A small camera in the nose of a toy drone needs a piece that holds it square behind an ABS trim ring, shades its lens and keeps ring and camera in the nose. With z = 0 at the nose's outer face and z forward, the ring has a 13.4 mm bore from z = −1.0 to 1.3, and its 16.4 mm neck passes a 16.6 mm hole in the nose wall, which is 0.8 mm thick; a 2 mm wide key under the neck keeps the ring upright there; the wall is split across the hole, and its lower half slides in edge first behind the ring's 19 mm head. The camera head is 8 x 8 x 4 mm with its front at z = −2 and a 7 mm lens that stands 2.2 mm forward; 100,000 pieces are needed a year.

The piece has three jobs along one axis, so I make it a stepped body of revolution with a square socket behind. ABS is right because it cements to the ABS ring, and black ABS needs no paint against glare.

A 13.3 mm spigot fills the ring's bore and stops at z = 1.1, 0.2 mm behind the ring's face, where it can't be knocked. Inside it a cone opens from 10 mm at the back to 11.4 mm at the front, so the shade widens with the view.

A flange of 18.4 mm starts at z = −1.0. Between it and the ring's head is a 1.0 mm groove for the 0.8 mm wall, and a 0.4 mm chamfer on the flange leads the wall in.

Behind a 1 mm web with a 7.2 mm lens hole, a socket 8.1 mm square and 2.8 mm deep keeps the camera from turning in the hood. The hood's round spigot can itself turn in the ring, so a jig must hold the socket square to the ring's key until the cement sets. The rear 1.2 mm of the camera stays free.

The model, in CadQuery:

```python
"""Lens hood."""

import math
import cadquery as cq

WALL = 0.8
RING_D = 19
RING_T = 1.3
RING_NECK_L = WALL + 0.2
RING_BORE = 13.4
RING_LEAD = 0.4
CAMERA = 8
LENS_D = 7

back = -RING_NECK_L
top = RING_T - 0.2
flange_r = (RING_D - 0.6) / 2
neck_r = (RING_BORE - 0.1) / 2
lens_r = LENS_D / 2 + 0.1
cone_r = (RING_BORE - 3.4) / 2

# half section: flange, neck, flared view cone and lens hole
hood = (
    cq.Workplane("XZ")
    .polyline([
        (lens_r, back - 1.2),
        (flange_r, back - 1.2),
        (flange_r, back - RING_LEAD),
        (flange_r - RING_LEAD, back),
        (neck_r, back),
        (neck_r, top - 0.2),
        (neck_r - 0.2, top),
        (cone_r + (top - back) * math.tan(math.radians(18)), top),
        (cone_r, back),
        (lens_r, back),
    ])
    .close()
    .revolve(360, (0, 0), (0, 1))
)

# socket for the camera head
socket = (
    cq.Workplane("XY", origin=(0, 0, back - 3.8))
    .rect(CAMERA + 2.4, CAMERA + 2.4)
    .extrude(2.8)
    .edges("|Z")
    .fillet(1)
)
camera = (
    cq.Workplane("XY", origin=(0, 0, back - 1))
    .rect(CAMERA + 0.1, CAMERA + 0.1)
    .extrude(-4)
)

result = hood.union(socket).cut(camera)
```
